The wearer of an arm prosthesis sets its balance spring with a knob on the elbow. The knob drives a cycloid reducer. This part sits between the two, and must stop the spring from turning the knob back.

Heights are measured from the end face of the spring's shaft, on the knob's axis:
- a screw of 5.96 mm diameter, held in that shaft, runs up the axis;
- the reducer's steel disc lies from 0.1 to 2.9 mm, has a 9.03 mm bore and must orbit by 0.5 mm;
- a printed knob begins at 3.8 mm and is to be carried by this part;
- a spring washer, 12 mm across, presses down at 5.8 mm;
- up to 3.3 mm high, the room is 23 mm across;
- the spring pulls with up to 3 N m on its shaft, 15 times the knob's share;
- greased; 120 a year.

The disc's orbit fixes a 0.5 mm throw, and its bore a 9 mm eccentric. These also give the lock. A force from the disc turns the part with a lever of at most 0.5 mm, while friction resists at 4.5 mm radius. By that alone it stays put once friction exceeds 0.5 / 4.5 = 0.11, and greased bronze on steel gives only about 0.1. But the screw bears the same force in the bore, at 3 mm radius, so 0.5 / (4.5 + 3) = 0.067 is enough, even before the drag under the washer counts. No ratchet is needed, as long as the grease holds no PTFE or molybdenum disulphide, which could bring friction below that.

Phosphor bronze runs on the steel disc and screw without seizing. The 6 mm bore leaves 1 mm of wall at the thin side of the eccentric.

Above the disc a flange, 18 mm across and 2.75 mm thick, reaches up to the washer. Two flats, 15 mm apart, carry the knob's torque, so it doesn't depend on a round glue joint. The upper 2 mm of the flange lie in the knob.

Eccentric, flats and bore are milled from one block, which keeps the throw true to the bore.

The model, in build123d:

```python
"""Dial eccentric. Z is the knob's axis; the end face of the spring's shaft lies at z = -28, and heights over it run toward -z."""

import math
from build123d import *

DIAL_THROW, ECCENTRIC_D, DIAL_BORE, DIAL_FLANGE, DISC_T = 0.5, 9, 6, (18, 15), 2.8  # flange: diameter, across flats
HUB_FACE = 31.6
STRAP_Y = 25
STRAP_T = 3
LEAD_IN = 0.3
CUT = Mode.SUBTRACT


def outline(corners):
    """A sketch through corners (x, y) or (x, y, radius)."""
    points, turns = [Vector(c[0], c[1]) for c in corners], []
    for k, (corner, p) in enumerate(zip(corners, points)):
        u, v = (points[k - 1] - p).normalized(), (points[(k + 1) % len(points)] - p).normalized()
        r, half = corner[2] if len(corner) > 2 else 0, math.radians(u.get_angle(v)) / 2
        turns.append((p + u * r / math.tan(half), p + (u + v).normalized() * (r / math.sin(half) - r), p + v * r / math.tan(half)) if r else (p,))
    return joined(turns)


def joined(turns):
    edges = []
    for turn, following in zip(turns, turns[1:] + turns[:1]):
        if len(turn) == 3:
            edges.append(Edge.make_three_point_arc(*turn))
        if (turn[-1] - following[0]).length > 1e-6:
            edges.append(Edge.make_line(turn[-1], following[0]))
    return Face(Wire(edges))


def disc(d, at=(0, 0)):
    return Face(Wire.make_circle(d / 2, Plane((at[0], at[1], 0))))


def oblong(x0, x1, y0, y1, r=0):
    return outline([(x0, y0, r), (x1, y0, r), (x1, y1, r), (x0, y1, r)])


def prism(sketch, axis, start, end):
    """A sketch (in y and z, x and z, or x and y) drawn out along an axis."""
    plane, way = {"X": (Plane.YZ, Vector(1, 0, 0)), "Y": (Plane.XZ, Vector(0, 1, 0)), "Z": (Plane.XY, Vector(0, 0, 1))}[axis]
    return Solid.extrude(Pos(way * start) * (plane * sketch), way * (end - start))


def pad(sketch, axis, start, end, mode=Mode.ADD, at=Location()):
    """Extrudes a sketch in the part that is being built."""
    add(at * prism(sketch, axis, start, end), mode=mode)


def turned(profile, mode=Mode.ADD, at=Location()):
    """Revolves a profile (r, z) about z in the part that is being built."""
    add(at * Solid.revolve(Plane.XZ * outline(profile), 360, Axis.Z), mode=mode)


def holes(d, places, axis, start, end, at=Location()):
    add([at * prism(disc(d, place), axis, start, end) for place in places], mode=CUT)


def lead_in(d, place, axis, face, out):
    """Chamfers the mouth of a hole in a face that looks along an axis (out = 1) or against it."""
    origin, normal = {"X": ((face, *place), (out, 0, 0)), "Y": ((place[0], face, place[1]), (0, out, 0)), "Z": ((*place, face), (0, 0, out))}[axis]
    turned([(0, 0), (d / 2 + LEAD_IN, 0), (d / 2 - LEAD_IN, -2 * LEAD_IN), (0, -2 * LEAD_IN)], CUT, Plane(origin, z_dir=normal).location)


ARBOR_FACE = -STRAP_Y - STRAP_T
DIAL_UNDER = -HUB_FACE - 0.2
DISC_Y = (ARBOR_FACE - 0.1 - DISC_T, ARBOR_FACE - 0.1)
FLANGE_Y = (DIAL_UNDER - 2, DISC_Y[0] - 0.15)


def dial_flange(more=0):
    d, flats = DIAL_FLANGE
    return (disc(d + 2 * more) & oblong(-d, d, -flats / 2 - more, flats / 2 + more)).face()


with BuildPart() as part:
    pad(dial_flange(), "Z", *FLANGE_Y)
    pad(disc(ECCENTRIC_D, (DIAL_THROW, 0)), "Z", FLANGE_Y[1], ARBOR_FACE)
    holes(DIAL_BORE, [(0, 0)], "Z", FLANGE_Y[0], ARBOR_FACE)
    lead_in(DIAL_BORE, (0, 0), "Z", FLANGE_Y[0], -1)

result = part.part
```
